- Job: guide and stop a sprung plate that carries a robot's charging contacts. Two pins share it, 80 mm apart.
- Datum: the mounting face of a 3 mm steel bracket, which has a 4.5 mm hole on each pin's axis.
- The moving plate is 8 mm thick with a 6.8 mm bore. At rest its near face is 24 mm from the datum. It must move 8 mm toward the bracket, then stop hard.
- A coil spring, 12 mm outside and 10 mm inside, sits round the pin between bracket and plate. It pushes with 8.6 N at rest.
- A dock may press one end only, so one pin can take the full 80 N.
- Damp floors nearby. Yearly need: 2,000.

One turned pin can be guide, spring core and both stops. I use free-cutting steel with zinc plating.

The first 16 mm is 9 mm in diameter. It centres the spring with 0.5 mm all round, and its shoulder stops the plate after 24 - 16 = 8 mm. On the ring between the 6.8 mm bore and the 9 mm shoulder, 80 N presses with about 3 MPa, which a plastic plate can bear.

Beyond the shoulder the pin is 5.94 mm, loose in the bore so that the plate can tilt. A groove at 32 mm takes an E-clip that holds the plate at rest against the spring. The pin ends 34.8 mm from the bracket.

An M4 thread, 9 mm deep in the thick end, takes a screw through the bracket. The bore with its drill point ends 2 mm short of the shoulder.

The part in CadQuery (millimetres):

```python
"""Guide pin."""

from math import radians, tan
import cadquery as cq

PITCH = {3: 0.5, 4: 0.7, 5: 0.8, 6: 1}  # ISO 261 coarse
CLIP = {6: (5, 11, 0.7), 15: (12, 23, 1.3)}  # DIN 6799 by shaft: groove, outside, thickness
PIN_PLAY = 0.06
PIN_TIP = 2
PILOT_EXTRA = 4
CONTACT_TRAVEL = 8
CARRIER_X, CARRIER = -227, (116, 46, 8)
GUIDE_X = -203
GUIDE_D = 6
GUIDE_BODY_D = 9
GUIDE_STEP, GUIDE_GROOVE, GUIDE_THREAD = GUIDE_X - CARRIER_X - CONTACT_TRAVEL, GUIDE_X - CARRIER_X + CARRIER[2], 9


def turned(*profile):
    """A body of revolution about Z from (radius, z) corners."""
    return cq.Workplane("XZ").polyline(profile).close().revolve(360, (0, 0, 0), (0, 1, 0))


def tapped_hole(d, depth):
    """A blind thread below z = 0, with its pilot hole and drill point."""
    core, floor = (d - PITCH[d]) / 2, -depth - PILOT_EXTRA
    return turned((0, 0), (0, floor - core * tan(radians(31))), (core, floor), (core, -depth), (d / 2, -depth), (d / 2, 0))


def clip_end(d, groove_z):
    """The corners of a pin's end, from its DIN 6799 groove to its chamfered tip."""
    groove, _, clip_t = CLIP[d]
    r, land = (d - PIN_PLAY) / 2, groove_z + clip_t + 0.1
    return [(r, groove_z), (groove / 2, groove_z), (groove / 2, land), (r, land), (r, land + PIN_TIP - 0.5), (r - 0.5, land + PIN_TIP), (0, land + PIN_TIP)]


def make_guide_pin():
    pin = turned((0, 0), (GUIDE_BODY_D / 2, 0), (GUIDE_BODY_D / 2, GUIDE_STEP), ((GUIDE_D - PIN_PLAY) / 2, GUIDE_STEP), *clip_end(GUIDE_D, GUIDE_GROOVE))
    return pin.cut(tapped_hole(4, GUIDE_THREAD).rotate((0, 0, 0), (1, 0, 0), 180))


result = make_guide_pin()
```
